- Carries the air from one trumpet valve to the next.
- Its neighbours are two upright brass casings, 19 mm outside and 17.02 mm in the finished bore, with axes 25 mm apart.
- Both ports face each other at one height. Their common axis runs parallel to the line between the casing axes, 1.5 mm behind it.
- The air passages in the pistons are 11.7 mm across, and the airway should not narrow.
- The port holes can be opened up to 13.5 mm.
- A piston slides in each casing with 0.02 mm of play, so nothing may stand into the bore. The bores are honed after this part is fixed.
- Must be airtight at 0.2 bar, in warm, moist breath.
- 40 a year.

The airway sets the bore, so this is drawn C260 tube, 12.7 x 0.5 mm, with an 11.7 mm hole. It passes right through each casing wall and is brazed there, which gives a joint all round the port.

A square-cut end would either stand into the piston's way or leave a pocket. Both ends are therefore hollowed with an 8.55 mm radius about the casing axes. That is 0.04 mm behind the 8.51 mm radius of the finished bore, so the hone does not have to cut the tube back.

Because the tube lies 1.5 mm off the casing axes, the hollows are off centre by the same amount. The part is 8.2 mm long on its own axis and about 18 mm at its longest edge. It is sawn a little over that and milled at both ends.

The part in CadQuery (millimetres):

```python
"""Cross knuckle."""

import cadquery as cq

BORE = 11.7  # medium-large trumpet bore
TUBE_D = 12.7
VALVE_PITCH = 25
CROSS_Y = 1.5  # the knuckles between the casings lie behind the middle, which widens the second valve's sealing lands
COPE_R = 8.55  # the knuckles are hollowed to end just behind the casing's bore

knuckle = (
    cq.Workplane("YZ")
    .circle(TUBE_D / 2)
    .circle(BORE / 2)
    .extrude(VALVE_PITCH)
)
copes = (
    cq.Workplane("XY")
    .pushPoints([(0, -CROSS_Y), (VALVE_PITCH, -CROSS_Y)])
    .circle(COPE_R)
    .extrude(TUBE_D, both=True)
)

result = knuckle.cut(copes)
```
